Water and air leave a skimmer's pump through an upright outlet, 19 mm bore and 24 mm outside, and must pass into a diffuser chamber above. The link between them also carries the chamber, which has no other support. Taking the pump's outlet face as datum, the bore is straight for more than 10 mm down; the chamber's floor is 5 mm thick with a 19 mm hole on the same axis, and a perforated plate hangs 21 mm above that floor. Up to 1,000 L/h flows through, day and night, in seawater. The owner pulls the chamber off by hand every few months and pushes it back, and the two holes may be slightly out of line. 1,500 a year are needed.

A flexible push fit on both sides takes up misalignment and needs no fastener, so I mould the sleeve in silicone.

- **Bore:** 15 mm, or 177 mm². At 1,000 L/h the water moves at 1.6 m/s and its jet pushes up with 0.28 kg/s x 1.6 = 0.45 N, which is what the fit must resist in use.
- **Stems:** 19.8 mm in the 19 mm holes, a squeeze of 0.8 mm. The lower one enters the pump by 10 mm. Both ends taper to 18 mm to start easily.
- **Collar:** 24 mm across, to match the outlet, and 3 mm thick. The chamber's floor rests on it.
- **Ribs:** three on each stem, 20.8 mm across. The lower ones grip in the pump. The first upper rib begins just above the 5 mm floor and holds it down.
- **Height:** the top ends 9 mm above the floor, which leaves 12 mm to the perforated plate.

The ribs are shallow enough for soft silicone to be stripped from the mould.

The model, in OpenSCAD:

```openscad
// Outlet sleeve.

$fn = 96;

PLATE = 5;
OUTLET_D = 24;
OUTLET_BORE = 19;
SLEEVE_RIBS = 3;
SLEEVE_RIB_PITCH = 2.5;
SLEEVE_BORE = 15;
SLEEVE_FLANGE = 3;
SLEEVE_DOWN = 10;
SLEEVE_UP = 14;
SLEEVE_GRIP = 0.8;

d = OUTLET_BORE + SLEEVE_GRIP;
top = SLEEVE_FLANGE + SLEEVE_UP;

// Half section of the sleeve, from the (diameter, z) of its corners.
module sleeve() {
    half_section = [
        [SLEEVE_BORE, -SLEEVE_DOWN],
        [OUTLET_BORE - 1, -SLEEVE_DOWN],
        [d, 2 - SLEEVE_DOWN],
        [d, 0],
        [OUTLET_D, 0],
        [OUTLET_D, SLEEVE_FLANGE],
        [d, SLEEVE_FLANGE],
        [d, top - 2],
        [OUTLET_BORE - 1, top],
        [SLEEVE_BORE, top]
    ];
    polygon([for (p = half_section) [p[0] / 2, p[1]]]);
}

// ribs that grip in the pump and hold the diffuser down
module ribs() {
    for (z = [3 - SLEEVE_DOWN, SLEEVE_FLANGE + PLATE + 1], k = [0 : SLEEVE_RIBS - 1])
        translate([d / 2 - 0.4, z + SLEEVE_RIB_PITCH * k])
            circle(r = 0.9);
}

rotate_extrude()
    union() {
        sleeve();
        ribs();
    }
```
